The lid of a robot's electronics box must keep out hose water (IP65), and it is opened now and then for service. Design the seal between lid and box. Datum: the middle of the box.
- The box's rim is 180 x 113 mm outside, with 5 mm corner radii and walls 2.5 mm thick.
- Eight M3 screws at (±84, ±50.5) and (±28, ±50.5). Each goes into a column centred on it, which is joined to the wall and level with the rim: 10 x 10 mm at the corners, 10 x 9 mm between them. Round each screw, a stop 6 mm across and 2 mm high rises from the column and sets the closed gap.
- Ribs under the lid begin 3.7 mm inside the rim's outer edge. They are left out in a 13 mm square round each screw.
- Both faces are painted printed nylon, slightly uneven. The lid is 4 mm thick and must not bow between its screws.
- Sun, cement dust, rinsing.
- Ten a year, plus spares.

The stops leave a gap of 2 mm. Closed-cell foam 3 mm thick is squeezed by a third there: enough to follow uneven painted nylon, yet soft enough not to bow the lid between its screws. A solid rubber sheet would push much harder for the same squeeze.

The gasket is one closed frame, so it has no joint that could leak. Its strip is 3.5 mm wide, which covers the 2.5 mm wall and stays 0.2 mm clear of the lid's ribs. At each screw it widens to a round ear, 11 mm across, with a 6.4 mm hole that drops over the stop. The stops thus hold the gasket in place while the lid goes on. Outside each hole, 2.8 mm of foam still separate it from the rim's edge.

It is cut by laser from sheet, so spares need no die.

CAD program (CadQuery, mm):

```python
"""Lid gasket, lying on z = 0. The middle of the box is at x = 0, y = 66.5."""

import cadquery as cq

FOAM = 3
STOP_D = 6
BOX_W = 180
BOX_FRONT = 10
BOX_BACK = 123
BOX_R = 5
BOX_Y, BOX_L = (BOX_FRONT + BOX_BACK) / 2, BOX_BACK - BOX_FRONT
GASKET_W = 3.5
COLUMN_IN, COLUMN_D = 6, 10
COLUMNS = [(u * (BOX_W / 2 - COLUMN_IN), y) for u in (-1, 1) for y in (BOX_FRONT + COLUMN_IN, BOX_BACK - COLUMN_IN)]
LID_SCREWS = COLUMNS + [(u * 28, y) for u in (-1, 1) for y in (BOX_FRONT + COLUMN_IN, BOX_BACK - COLUMN_IN)]

opening = (
    cq.Workplane("XY")
    .center(0, BOX_Y)
    .rect(BOX_W - 2 * GASKET_W, BOX_L - 2 * GASKET_W)
    .extrude(FOAM)
)
rings = cq.Workplane("XY").pushPoints(LID_SCREWS).circle(COLUMN_D / 2 + 0.5).extrude(FOAM)
holes = cq.Workplane("XY").pushPoints(LID_SCREWS).circle(STOP_D / 2 + 0.2).extrude(FOAM)

gasket = (
    cq.Workplane("XY")
    .center(0, BOX_Y)
    .rect(BOX_W, BOX_L)
    .extrude(FOAM)
    .edges("|Z")
    .fillet(BOX_R)
    .cut(opening)
    .union(rings)
    .cut(holes)
)

result = gasket
```
